Design the piston of a small gas spring. It guides the inner end of the rod in a 13 mm bore and controls the gas.

It fits a 3.9 mm spigot and takes up 3.6 mm between two steel washers: a notched one, 12.4 mm across, on the rod's side, and a plain one, 11.5 mm across, behind. Riveting squeezes the stack with about 3 kN.

A rubber ring, 1.5 mm thick, has to float round it next to the notched washer, with at least 0.5 mm of shift. Its teeth reach in to 9.3 mm diameter when fitted, and its flat face reaches out to 6.15 mm radius at most. When the rod moves out, the ring seals against the piston, and only 0.1 to 0.2 mm² may stay open from the ring's inside to the far side. When the rod moves in, gas and oil must pass the piston's edge freely. 100,000 a year.

The shape is a stepped disc with a fine groove, which die-cast zinc gives straight from the tool at this volume. Zinc also stands the riveting: 3 kN on the hub's 51 mm² is 59 MPa.

The hub is 9 mm across, inside the ring's teeth, and 2.1 mm long, so the ring can shift 0.6 mm. Behind it the rim, 12.85 mm across and 1.5 mm thick, backs the ring and guides the rod with 0.075 mm a side.

Six flats, 0.25 mm deep, open the rim's edge for the inward stroke; with the running gap they pass about 6.6 mm². They stay at 6.175 mm from the axis, just outside the ring's face, so the ring can still seal.

The metering groove is 0.5 x 0.3 mm, or 0.15 mm². It runs in along the hub's face, through the bore and out along the back, where it emerges beyond the plain washer. The washers and the spigot close its open side, so no fine hole has to be drilled.

CAD program (CadQuery, mm):

```python
"""Piston. Hub on z = 0; the rim backs the ring, and its flats let oil and gas past when the rod goes in.
The metering groove runs in along one face, through the bore and out along the other."""

import cadquery as cq

SPIGOT_HOLE = 4
PISTON_D, PISTON_L, HUB_D, HUB_L = 12.85, 3.6, 9, 2.1  # only the piston's rim bears on the bore
FLATS, FLAT_DEPTH = 6, 0.25  # on the piston's rim, outside the ring's seat
METER_W, METER_DEPTH = 0.5, 0.3
CHAMFER = 0.3  # lead-ins and broken edges

piston = (
    cq.Workplane("XY")
    .circle(HUB_D / 2)
    .extrude(HUB_L)
    .faces(">Z")
    .workplane()
    .circle(PISTON_D / 2)
    .extrude(PISTON_L - HUB_L)
    .faces(">Z")
    .edges()
    .chamfer(CHAMFER)
)
flats = (
    cq.Workplane("XY")
    .polygon(FLATS, PISTON_D - 2 * FLAT_DEPTH, circumscribed=True)
    .extrude(PISTON_L)
    .rotate((0, 0, 0), (0, 0, 1), 180 / FLATS)
)
piston = piston.intersect(flats).faces(">Z").workplane(origin=(0, 0, 0)).hole(SPIGOT_HOLE)

groove_x = SPIGOT_HOLE / 2 + METER_DEPTH
groove = (
    cq.Workplane("XZ")
    .polyline(
        [
            (0, 0),
            (PISTON_D, 0),
            (PISTON_D, METER_DEPTH),
            (groove_x, METER_DEPTH),
            (groove_x, PISTON_L - METER_DEPTH),
            (PISTON_D, PISTON_L - METER_DEPTH),
            (PISTON_D, PISTON_L),
            (0, PISTON_L),
        ]
    )
    .close()
    .extrude(METER_W / 2, both=True)
)

result = piston.cut(groove)
```
